Closes the cell box under a battery toy for two-year-olds. Datum: middle of the opening at the belly's surface; y back, z up into the toy.

1. Opening: 56.0 x 45.0 mm (x by y), with a ledge at z 1.5. The cells start at z 1.75.
2. Front edge: the toy's 2 mm plate has two windows, 7.6 mm wide, at x ±18. The plate's edge there is at y -24.9, with free room above it to z 5.
3. Rear: a recess 14.4 mm wide to y 26.4, then a round one, 8.4 mm across and 3.7 deep, at y 28.2. An M2.5 nut sits above it, its lower face at z 7.7.
4. Screw supplied: M2.5 x 8, head 5 x 2.1 mm, shank waisted to 1.9 except for the last 2.8 mm. It must stay with the door when undone.
5. Nothing may stand below the belly.
6. Three cells, 70 g together, hit the door when the toy is dropped.

Quantity: 100,000 a year.

Opening must need a tool, and one screw is enough if the far edge hooks in. Two tabs, 7 mm wide and 2 mm thick, pass the windows and reach about 1.4 mm over the plate. The door goes in tilted, tabs first. More screws would only slow a change of cells.

The panel is 55.6 x 44.6 x 1.5 mm, which leaves 0.2 mm all round and keeps it below the cells. At the rear an 8 mm boss rises 3.7 mm, with a well that sinks the screw's head. The hole in its floor is 2.2 mm: the M2.5 thread cuts its way through once, then the 1.9 mm waist runs free and the thread can't drop back out. With a 1.5 mm floor the screw floats 5.2 - 1.5 = 3.7 mm, and it needs only 2.5 to leave the nut.

ABS, injection moulded, takes the drops and that thread. The mould's parting steps up under the tabs, so no slide is needed.

The part in OpenSCAD (millimetres):

```openscad
// Battery door, where it sits in the toy: the brief's datum is at (0, 51.5, 4), and z 0 is the floor that the toy stands on.

$fn = 96;

WALL = 2;  // the toy's plate, and the tabs that hook over it
THIN = 1.5;  // the panel, and the floor of the screw's well
RIB = 1.2;
DRAFT = 0.75;
SCREW_HEAD_H = 2.2;
WELL = 5.4;
BELLY = 4;  // above the floor
CELL_Y = 51.5;
BOX_X = 27.8;
BOX_Y = 22.3;
DOOR_TAB_X = 18;
DOOR_TAB_W = 7;
DOOR_TAB_REACH = 4;
DOOR_SCREW_Y = 79.7;
DOOR_EAR_D = 8;
DOOR_NECK_W = 14;
DOOR_HOLE = 2.2;
DOOR_TOP = BELLY + THIN;
DOOR_SEAT = BELLY + SCREW_HEAD_H + THIN;
eps = 0.01;

// A round boss or hole along Z: d across at start, narrowing by draft toward end.
module pin(d, start, end, draft = DRAFT) {
    h = end - start;
    translate([0, 0, start])
        cylinder(h = h, r1 = d / 2, r2 = d / 2 - h * tan(draft));
}

// A rib or panel along Z: xs and ys are its sides.
module block(xs, ys, start, end) {
    translate([xs[0], ys[0], start])
        cube([xs[1] - xs[0], ys[1] - ys[0], end - start]);
}

function about(middle, size) = [middle - size / 2, middle + size / 2];

front = CELL_Y - BOX_Y;
hook = BELLY + WALL;

module door() {
    difference() {
        union() {
            block(about(0, 2 * BOX_X), about(CELL_Y, 2 * BOX_Y), BELLY, DOOR_TOP);
            block(about(0, DOOR_EAR_D), [CELL_Y, DOOR_SCREW_Y], BELLY, DOOR_TOP);
            block(about(0, DOOR_NECK_W), [CELL_Y, DOOR_SCREW_Y - 2], BELLY, DOOR_TOP);
            for (x = [-DOOR_TAB_X, DOOR_TAB_X]) {  // tabs that hook over the chassis plate
                block(about(x, DOOR_TAB_W), [front - RIB, front + 1], BELLY, hook + WALL);
                block(about(x, DOOR_TAB_W), [front - DOOR_TAB_REACH, front], hook, hook + WALL);
            }
            translate([0, DOOR_SCREW_Y, 0])
                pin(DOOR_EAR_D, BELLY, DOOR_SEAT);
        }
        translate([0, DOOR_SCREW_Y, 0]) {
            pin(WELL, BELLY - eps, DOOR_SEAT - THIN, 0);
            pin(DOOR_HOLE, BELLY - eps, DOOR_SEAT + eps, 0);
        }
    }
}

door();
```
